- Keeps a 15 kg battery from sliding endways on the floor of a robot's cabinet. Something else holds it down and sideways.
- Datum: the battery's end face and the floor's top.
- The battery is 200 mm wide and 210 high, and stands on foam, 4 mm above the floor. It goes in from above and needs a little play.
- The floor is 5 mm aluminium and may be drilled and tapped.
- Switchgear begins 29 mm from the battery's end.
- Load: a collision stop of 1 g, so 147 N, anywhere on the part's height.
- Dry, indoors; one at each end of the battery, 100 a year.

With 29 mm of floor to stand on, a plain angle does the job. It is laser-cut from 2 mm S235, folded once and zinc plated. The upright stands 0.5 mm from the battery, 40 high and 160 wide, so it meets the case well above the foam. The foot points away from the battery and ends 26.5 mm from it, clear of the switchgear.

The worst push comes at the top edge: 147 N × 38 mm over a section of 160 × 2² / 6 = 107 mm³ gives 52 MPa. Two M5 screws pass the foot, 130 mm apart and 9.5 mm from its outer edge. The angle tips about that edge, so they pull with 147 × 40 / 9.5 = 620 N, or 310 N each, which threads in 5 mm of aluminium hold. The part is symmetrical, so the same one turned round serves the other end.

The part in build123d (millimetres):

```python
"""Battery stop. An angle on the floor at each end of the battery. x = 0 is the battery's middle, its end face lies at x = 130, and the floor's top at z = 367."""

from typing import NamedTuple
from build123d import *

CLEAR = {2: 2.4, 3: 3.4, 4: 4.5, 5: 5.5, 6: 6.6, 8: 9, 10: 11}
HEAD = {2: 3.8, 3: 5.5, 4: 7, 5: 8.5, 6: 10, 8: 13, 10: 16}
BASE_TOP = 352
BATTERY_PLAY = 0.5
FOOT_BAR = (50, 10)
FLOOR_T = 5
FLOOR_Z = BASE_TOP + FOOT_BAR[1] + FLOOR_T
CABINET_BATTERY = (260, 200, 210)
CABINET_BATTERY_X = 245
STRAP, STRAP_HOLE, BATTERY_STOP = (40, 2, 26), 17, (160, 40)  # width, thickness and foot of the strap that holds the battery down, of which the stop shares the last two; a hole from the battery; the stop's width, height


def outline(*corners, plane=Plane.XY):
    """A closed outline. A third number chamfers that corner, or rounds it if negative."""
    turn = sum(a[0] * b[1] - a[1] * b[0] for a, b in zip(corners, corners[1:] + corners[:1]))
    with BuildSketch(plane) as sketch:
        Polygon(*[c[:2] for c in corners[::1 if turn > 0 else -1]], align=None)
        for u, v, size in (c for c in corners if len(c) == 3):
            corner = sketch.vertices().sort_by_distance((u, v, 0))[0]
            chamfer(corner, size) if size > 0 else fillet(corner, -size)
    return sketch.sketch


def profile(*steps):
    """Half section of a round piece, from (diameter, z) steps."""
    return outline(*[(d / 2, *rest) for d, *rest in steps], plane=Plane.XZ)


def strip(corners, t, radius, plane):
    """Section of bent sheet: one face follows the corners, the metal lies to their left."""
    points = [Vector(*c) for c in corners]
    ways = [(b - a).normalized() for a, b in zip(points, points[1:])]
    near, far = [], []
    for k, p in enumerate(points):
        a, b = ways[max(k - 1, 0)], ways[min(k, len(ways) - 1)]
        q, turn = p + Vector(-a.Y - b.Y, a.X + b.X) * (t / (1 + a.dot(b))), a.cross(b).Z
        near.append((p.X, p.Y, -radius - t * (turn > 0)) if abs(turn) > 1e-6 else (p.X, p.Y))
        far.append((q.X, q.Y, -radius - t * (turn < 0)) if abs(turn) > 1e-6 else (q.X, q.Y))
    return outline(*near, *far[::-1], plane=plane)


def facing(point, way):
    """A place on a face, with z out of it."""
    return Plane(point, z_dir=way).location


def on_face(points, z, way=1):
    return [facing((x, y, z), (0, 0, way)) for x, y in points]


def corners_of(x, y, centre=(0, 0)):
    return [(centre[0] + i * x / 2, centre[1] + k * y / 2) for i in (-1, 1) for k in (-1, 1)]


class Holes(NamedTuple):
    """Like holes, drilled against the z of their places."""

    places: list
    d: float
    depth: float  # at full diameter
    tap: int = 0
    thread: float = 0
    bore: tuple = ()  # counterbore: diameter, depth
    sink: float = 0  # countersink, 90 degrees
    ream: bool = False


def cleared(places, m, depth, sunk=0):
    return Holes(places, CLEAR[m], depth + 0.5, bore=(HEAD[m] + 0.5, sunk) if sunk else ())


def drill(*patterns):
    """Cuts holes, with their drill points, into the piece that is being built. Threads stand at the major diameter."""
    for h in patterns:
        mouth = [(h.d, 0.5)]
        if h.tap:
            mouth = [(h.tap, 0.5), (h.tap, -h.thread), (h.d, -h.thread)][:3 if h.thread < h.depth else 2]
        elif h.bore:
            mouth = [(h.bore[0], 0.5), (h.bore[0], -h.bore[1]), (h.d, -h.bore[1])]
        elif h.sink:
            mouth = [(h.sink + 1, 0.5), (h.d, (h.d - h.sink) / 2)]
        with BuildPart(mode=Mode.PRIVATE) as tool:
            revolve(profile((0, 0.5), *mouth, (h.d, -h.depth), (0, -h.depth - 0.3 * h.d)), Axis.Z)
        with Locations(*h.places):
            add(tool.part, mode=Mode.SUBTRACT)


def battery_stop_screws(z):
    return on_face(corners_of(CABINET_BATTERY[0] + 2 * STRAP_HOLE, BATTERY_STOP[0] - 30, (CABINET_BATTERY_X, 0)), z)


(width, height), (_, t, foot), x = BATTERY_STOP, STRAP, CABINET_BATTERY[0] / 2 + BATTERY_PLAY
with BuildPart() as stop:
    extrude(strip([(x, FLOOR_Z + height), (x, FLOOR_Z), (x + foot, FLOOR_Z)], t, 2, Plane.XZ), width / 2, both=True)
    drill(cleared([Pos(-CABINET_BATTERY_X, 0) * p for p in battery_stop_screws(FLOOR_Z + t) if p.position.X > CABINET_BATTERY_X], 5, t))

result = stop.part
```
